- Job: gives a clamp screw enough thread where it passes through the side of a thin square tube.
- Datum: the tube's outer side, at the screw's axis. The side is flat for 42 mm across and is 6061-T6, 4.7 mm thick, with a hole on the same axis to be threaded in line.
- Screw: 1/2-13 UNC x 1 in, stainless. Tightened, its tip is 5.4 mm inside the datum and the underside of its head 20 mm outside. The head must never seat.
- Thread wanted, with the tube's wall: at least one screw diameter.
- Load: 6.2 kN along the screw, pushing this part away from the tube.
- The screw is started by hand on a wet dock.
- Quantity: 2,000 a year.

The tube's wall alone holds about 2.4 threads. A 9.5 mm high boss brings the threaded length to 13.8 mm after the countersink, more than the 12.7 mm diameter, and leaves 10.5 mm under the screw's head.

It is turned from 1 in round bar, faced, drilled and parted off, with the full bar diameter kept. 6061-T6 matches the tube for welding. At 25.4 mm across it leaves 8.3 mm of flat on each side, enough for a 5 mm fillet weld round the base.

The thread is cut after welding, in one pass through boss and wall, so the two run in line and heat cannot distort them afterwards. A 13.5 mm countersink at 90° starts the screw, and a 0.6 mm chamfer takes the sharp outer edge off.

The part in OpenSCAD (millimetres):

```openscad
// Boss.

$fn = 96;

INCH = 25.4;
BOSS_D = 1 * INCH;
BOSS_H = 3 / 8 * INCH;
BOSS_CHAMFER = 0.6;
MOUTH_D = 13.5;  // countersink that starts the thread
THREAD_D = INCH / 2;

mouth_depth = (MOUTH_D - THREAD_D) / 2;  // 90 degree countersink

rotate_extrude()
    polygon([
        [THREAD_D / 2, 0],
        [BOSS_D / 2, 0],
        [BOSS_D / 2, BOSS_H - BOSS_CHAMFER],
        [BOSS_D / 2 - BOSS_CHAMFER, BOSS_H],
        [MOUTH_D / 2, BOSS_H],
        [THREAD_D / 2, BOSS_H - mouth_depth]
    ]);
```
